A 0.42 kg battery slides into a drone from the tail. This piece, inside the battery's rear end, must lock it when pushed home and free it at a thumb's press from below.

y rearward, z up from the aircraft's seam, on the centreline:
- Aircraft's sill: top at z -34.15, inner face at about y 87.3. The battery moves forward over it.
- Case floor: inside at z -32.7, underside at z -34, with a window 12.6 mm wide from y 81.4 to 86.8.
- Thumb window: 18.6 mm wide, y 92.3 to 98.5, in an outer face at z -38.
- Guide: upright bore at y 89.5, from z -19 to a ceiling at z -2.9, narrowing from 4.3 to 3.96 mm.
- Spring: 6.4 mm outside, 5.4 mm inside, round the guide's axis, pressing down with 2.6 N from z -19 when fitted to 12.1 mm.
- Free room inside: y 79.6 to 102; within 12 mm of the centreline it begins at y 78, where the cells end.
- Holding load: 12 N rearward on the battery, a landing at three times gravity.
- Thousands of presses; 30,000 pieces a year.

Hook, thumb tab and guide stem move together, so they are one moulding on a 1.6 mm plate that rests on the case floor. It sits beside lithium cells, hence flame-retardant PC-ABS. A spring of its own does the returning; a bending plastic arm would tire and creep over thousands of presses.

The hook reaches z -36 and overlaps the sill by 1.85 mm. The guide allows 2.4 mm of lift, so the hook clears by 0.55 mm. Its front is a ramp of about 30 degrees, which the sill lifts as the battery goes in; its rear face is upright and holds. The 12 N enters about 1 mm below the case floor, and the window's edge takes it, so the stem is spared.

The tab stands 4 mm out of the case with its ribs, and still 1.6 mm when fully pressed, so the thumb never bottoms out. Tab and hook are cored from above to keep their walls even. The stem is 4.2 mm at its foot and tapers with the bore.

The part in FreeCAD (millimetres):

```python
"""Battery latch. Hook and ribbed tab on one plate; pressing the tab up lifts the hook over the sill."""

import math
import FreeCAD as App
import Part
from FreeCAD import Vector

DRAFT = 1
PACK_Z = (-34, -1.6)
PACK_WALL = 1.3
LATCH_TRAVEL = 2.4
LATCH_T = 1.6
LATCH_STEM_Y = 89.5
LATCH_STEM_D = 4
HOOK_W, HOOK_Y, HOOK_Z = 12, (81.7, 86.5), -36
TAB_W, TAB_Y, TAB_Z = 18, (92.6, 98.2), -41.5


def plate(w, l, r, x=0, y=0, z=0):
    """A level rectangle with round corners."""
    a, b = w / 2 - r, l / 2 - r
    centres = [Vector(x + a, y + b, z), Vector(x - a, y + b, z), Vector(x - a, y - b, z), Vector(x + a, y - b, z)]
    if not r:
        return Part.makePolygon(centres + centres[:1])
    out = [Vector(r, 0, 0), Vector(0, r, 0), Vector(-r, 0, 0), Vector(0, -r, 0)]
    edges = []
    for i in range(4):
        j = (i + 1) % 4
        edges.append(Part.makeCircle(r, centres[i], Vector(0, 0, 1), 90 * i, 90 * (i + 1)))
        edges.append(Part.makeLine(centres[i] + out[j], centres[j] + out[j]))
    return Part.Wire(edges)


def sink(w, l, r, x, y, z, depth, taper):
    """A rounded block from z down, which narrows by taper degrees on each side."""
    inset = depth * math.tan(math.radians(taper))
    low = plate(w - 2 * inset, l - 2 * inset, max(r - inset, 0), x, y, z - depth)
    return Part.makeLoft([plate(w, l, r, x, y, z), low], True, True)


def span(w, y0, y1, r, z, depth, taper):
    return sink(w, y1 - y0, r, 0, (y0 + y1) / 2, z, depth, taper)


def post(d, z0, z1, draft=DRAFT, at=(0, 0)):
    """A round post of diameter d at z0, which narrows toward z1; a negative draft widens it."""
    high = abs(z1 - z0)
    return Part.makeCone(d / 2, d / 2 - high * math.tan(math.radians(draft)), high, Vector(*at, z0), Vector(0, 0, z1 - z0))


PACK_FLOOR = PACK_Z[0] + PACK_WALL

top = PACK_FLOOR + LATCH_T
y0, y1 = HOOK_Y[0] - 2, TAB_Y[1] + 0.2
base = Part.Face(plate(TAB_W + 3, y1 - y0, 1.5, 0, (y0 + y1) / 2, PACK_FLOOR)).extrude(Vector(0, 0, LATCH_T))
tab = span(TAB_W, *TAB_Y, 1, PACK_FLOOR, PACK_FLOOR - TAB_Z, 0.6)
ribs = [sink(1.2, 4, 0, 2.6 * (i - 2.5), sum(TAB_Y) / 2, TAB_Z, 0.5, 20) for i in range(6)]

profile = [
    (HOOK_Y[0], PACK_FLOOR),
    (HOOK_Y[0] + 0.1, PACK_Z[0] + 0.2),
    (HOOK_Y[1] - 0.8, HOOK_Z),
    (HOOK_Y[1] - 0.05, HOOK_Z),
    (HOOK_Y[1], PACK_FLOOR),
]
points = [Vector(-HOOK_W / 2, y, z) for y, z in profile]
hook = Part.Face(Part.makePolygon(points + points[:1])).extrude(Vector(HOOK_W, 0, 0))
stem = post(LATCH_STEM_D + 0.2, top, PACK_Z[1] - PACK_WALL - LATCH_TRAVEL, 0.6, (0, LATCH_STEM_Y))
latch = base.multiFuse([tab, hook, stem] + ribs).removeSplitter()

# cored from above
latch = latch.cut(span(TAB_W - 2.8, TAB_Y[0] + 1.4, TAB_Y[1] - 1.4, 0.5, top, top - TAB_Z - 1.5, DRAFT))
latch = latch.cut(span(HOOK_W - 3, HOOK_Y[0] + 1.4, HOOK_Y[1] - 1.3, 0.5, top, 2.4, 2))

result = latch
Part.show(result)
```
